Two folding propeller blades sit on posts 15 mm apart, and this part keeps them there. The posts are 4.2 mm across with flat tops, level with a 6 mm post midway between them, and each takes a 1.7 mm screw with a 3.2 mm head. The blade eyes just below are 8.4 mm across. At full speed each blade lifts with 1.9 N and pulls its post outward with about 85 N. When the drone is folded another part passes close above, so nothing but the screw heads may stand more than 1.4 mm over the posts. Outdoor use, 200,000 a year.

A flat strip does this job. It reaches over the eyes so that the blades can't climb off, and clamped to both posts it ties their tops together, so the two outward pulls largely cancel in it.

I make it 22.6 mm long with round ends, 7.6 mm wide and 1.2 mm thick, which keeps under the 1.4 mm limit. It overlaps each post by 1.7 mm all round, enough to retain the eye. If it took the full 85 N, the section beside a screw hole, 5.7 x 1.2 mm, would see about 12 MPa.

Glass-filled nylon is stiff enough at this thickness and moulds quickly in the numbers needed. The holes are 1.9 mm for the 1.7 mm screws. The upper edge has a 0.3 mm chamfer, and the underside stays flat to bear on all three posts.

CAD program (OpenSCAD, mm):

```openscad
// Hub plate.

$fn = 96;

WALL = 1.2;
SHELL_CLEAR = 1.9;
BLADE_PIVOT = 7.5;
PLATE_WIDTH = 7.6;
PLATE_CHAMFER = 0.3;
eps = 0.01;

BLADE_PIVOTS = [[BLADE_PIVOT, 0], [-BLADE_PIVOT, 0]];

module holes(places, z0, z1, d) {
    for (at = places)
        translate([at[0], at[1], z0 - eps])
            cylinder(d = d, h = z1 - z0 + 2 * eps);
}

module plate() {
    difference() {
        hull()
            for (at = BLADE_PIVOTS)
                translate(at) {
                    cylinder(d = PLATE_WIDTH, h = WALL - PLATE_CHAMFER);
                    cylinder(d = PLATE_WIDTH - 2 * PLATE_CHAMFER, h = WALL);
                }
        holes(BLADE_PIVOTS, 0, WALL, SHELL_CLEAR);
    }
}

plate();
```
